A roller conveyor is driven by a chain along the inside of one rail, and this guard closes the chain from below and from the conveyor's side over the 1,222 mm that include the drive. Heights count from the rail's underside, widths from its inner face. The chain is 17 wide with its middle at 20, and its return strand hangs down to 4.5. A plastic guide, 38 wide, is held to the rail by M6 screws at height 53.5, which stand 188, 564 and 1,034 from the upstream end. Roller undersides are at 65. The chain's upper strand runs at 67.5, over the guide, and meets a sprocket on each roller; a separate 2 mm lid, held against the outside of this guard by the same screws, shuts them in and comes off first. Round 825 from that end, the chain dives to a motor below and needs 117.5 either way. The guard must come off with the chain in place. Sixty are needed a year.

The rail already closes one side, and the lid closes the chain and sprockets above the wall, so the guard needs only a floor and a wall: one 2 mm sheet of S235, laser cut, bent once and powder coated.

The wall stands against the guide's outer face at 38 and is held by the guide's own screws, through three 6.6 holes. It ends at 63, 2 under the rollers, so the guard draws out sideways without lifting a roller. The floor is 2 thick, which leaves 2.5 under the return strand for wear pads.

At the drive, the floor has a notch 256 long that is open toward the rail. The chain passes down through it, and slides out of it when the guard is drawn off. The notch reaches to 30.5, 2 past the chain's side, and leaves a strip of floor about 9 mm wide that joins the two ends along the wall.

The model, in CadQuery:

```python
"""Infeed drive guard."""

import cadquery as cq

CLEAR = {3: 3.4, 4: 4.5, 5: 5.5, 6: 6.6, 8: 9, 10: 11, 12: 13.5, 16: 17.5, 20: 22}

INFEED_L = 4600
RAIL_Z = 535
ROLLER_D = 50
ROLLER_PITCH = 94
ROLLERS = 49
ROLLER_Z = 625
ROLLERS_Y = [(INFEED_L - (ROLLERS - 1) * ROLLER_PITCH) / 2 + k * ROLLER_PITCH for k in range(ROLLERS)]
DRIVE_Y = 1950
ROLLER_SPROCKET_R = 22.5
IDLER_R = 28.5
LINK_H = 12
LINK_W = 17
CHAIN_IN = 20
PITCH_LINE = ROLLER_Z - RAIL_Z - ROLLER_SPROCKET_R
TAKE_UP = (42, 77)
SLIDE_W, SLIDE_H, GUARD_T = 38, 16, 2
SLIDE_Z = PITCH_LINE - (LINK_H + SLIDE_H) / 2

# A guard comes off in lengths, one of them over the drive, each held by three screws between the rollers.
start, end = (ROLLERS_Y[0] + (k - 0.5) * ROLLER_PITCH for k in (12, 25))
length = end - start
inset = 2 * ROLLER_PITCH
screws = [start + inset, start + round(length / ROLLER_PITCH) // 2 * ROLLER_PITCH, end - inset]

# A trough under the chain, which ends below the rollers and draws out sideways, past the chain at the drive.
# X points out of the conveyor, Z against the flow
edge = -0.5
inner, outer = -SLIDE_W, -SLIDE_W - GUARD_T
top = ROLLER_Z - RAIL_Z - ROLLER_D / 2 - 2
bend_radius = GUARD_T

guard = (
    cq.Workplane("XY")
    .polyline([(edge, 0), (edge, GUARD_T), (inner, GUARD_T), (inner, top), (outer, top), (outer, 0)])
    .close()
    .extrude(length)
)
guard = guard.edges(cq.selectors.NearestToPointSelector((inner, GUARD_T, length / 2))).fillet(bend_radius)
guard = guard.edges(cq.selectors.NearestToPointSelector((outer, 0, length / 2))).fillet(bend_radius + GUARD_T)

holes = (
    cq.Workplane("YZ", origin=((inner + outer) / 2, 0, 0))
    .pushPoints([(SLIDE_Z, end - y) for y in screws])
    .circle(CLEAR[6] / 2)
    .extrude(GUARD_T, both=True)
)

# A round-ended slot that runs out at the first edge of the sheet
notch_d = LINK_W + 4
notch_l = notch_d + 2 * (TAKE_UP[1] + IDLER_R + LINK_H)
notch_x = -CHAIN_IN - notch_d / 2
notch = (
    cq.Workplane("XY")
    .box(edge + 1 - notch_x, 2 * GUARD_T, notch_l, centered=(False, True, True))
    .edges("|Y and <X")
    .fillet(notch_d / 2)
    .translate((notch_x, GUARD_T / 2, end - DRIVE_Y))
)

result = guard.cut(holes).cut(notch)
```
